Robot grippers that load raw blanks into machine tools need fingers for their parallel jaws. 1,200 are needed a year.

Lengths are from the gripper's middle, with the jaws at mid stroke:
- Each jaw has a flat top, 26 mm wide, from 10 to 70 mm. It has M8 threads at 21 and 63 mm, and 6 mm locating pins at 42 mm, 7 mm to either side, that stand 8 mm proud.
- The jaws move 8 mm in and out. Parts are 60 to 75 mm wide where gripped.
- Opposite fingers must not touch when the jaws close empty.
- The part is held between 45 and 75 mm above the jaw, with 900 N. It may be sawn, scaly or oily, and must not slip.
- Coolant and chips all the time.

Seen from the side, the finger is an upside-down T with teeth, the same all the way across, so I laser-cut it from 25 mm C45 plate. Only the sole and its holes are milled, where it must sit true on the jaw.

The gripping face stands 34 mm from the middle, which gives an opening of 52 to 84 mm. The foot begins at 10 mm, so closed fingers still stand 4 mm apart.

Gripped at the very tip, 900 N x 62 mm bends the post's root, 16 deep and 25 wide: 55,800 / 1,067 = 52 MPa. Radii of 3.5 mm ease the corners and leave room for both screw heads.

Seven teeth, 5 mm apart and 1 deep, bite through oil and scale over the top 35 mm. C45 can be induction-hardened there alone, to 52 HRC, and the foot stays tough. Blackening suits the oily surroundings.

The part in OpenSCAD (millimetres):

```openscad
// Finger.

$fn = 96;

eps = 0.01;

clearance = 9;      // M8
drill_point = 140;

finger_wide = 25;
finger_base = [10, 88, 14];  // from y, to y, height
finger_post = [34, 50];
finger_high = 76;
finger_root = 3.5;

finger_bolts = [[0, 21], [0, 63]];
finger_dowels = [[7, 42], [-7, 42]];

dowel_d = 6;
dowel_drill_d = 5.8;
dowel_depth = 8.5;
dowel_drill_depth = dowel_depth + 1;

serration = [7, 5, 1];  // teeth on the gripping face: count, pitch, depth
finger_teeth = [
    for (k = [0 : 2 * serration[0]])
        [finger_post[0] + serration[2] * (k % 2), finger_high - k * serration[1] / 2]
];

function rise(run, angle) = run * tan(angle);

// Its points are (y, z).
module finger_outline() {
    difference() {
        // Only the roots of the post are inner corners here.
        offset(r = -finger_root) offset(delta = finger_root)
            polygon([
                [finger_base[0], 0],
                [finger_base[1], 0],
                [finger_base[1], finger_base[2]],
                [finger_post[1], finger_base[2]],
                [finger_post[1] - 4, finger_high],
                [finger_post[0], finger_high],
                [finger_post[0], finger_base[2]],
                [finger_base[0], finger_base[2]]
            ]);

        // Serration
        polygon(concat(
            finger_teeth,
            [
                [finger_post[0] - 1, finger_high - serration[0] * serration[1]],
                [finger_post[0] - 1, finger_high]
            ]
        ));
    }
}

// A reamed hole, up from z = 0, with its drill's point.
module dowel_hole() {
    r = dowel_d / 2;
    core = dowel_drill_d / 2;
    rotate_extrude()
        polygon([
            [0, -eps],
            [r, -eps],
            [r, dowel_depth],
            [core, dowel_depth],
            [core, dowel_drill_depth],
            [0, dowel_drill_depth + rise(core, 90 - drill_point / 2)]
        ]);
}

difference() {
    translate([-finger_wide / 2, 0, 0])
        rotate([90, 0, 90])
            linear_extrude(height = finger_wide)
                finger_outline();

    for (p = finger_bolts)
        translate([p[0], p[1], -eps])
            cylinder(d = clearance, h = finger_base[2] + 2 * eps);

    for (p = finger_dowels)
        translate([p[0], p[1], 0])
            dowel_hole();
}
```
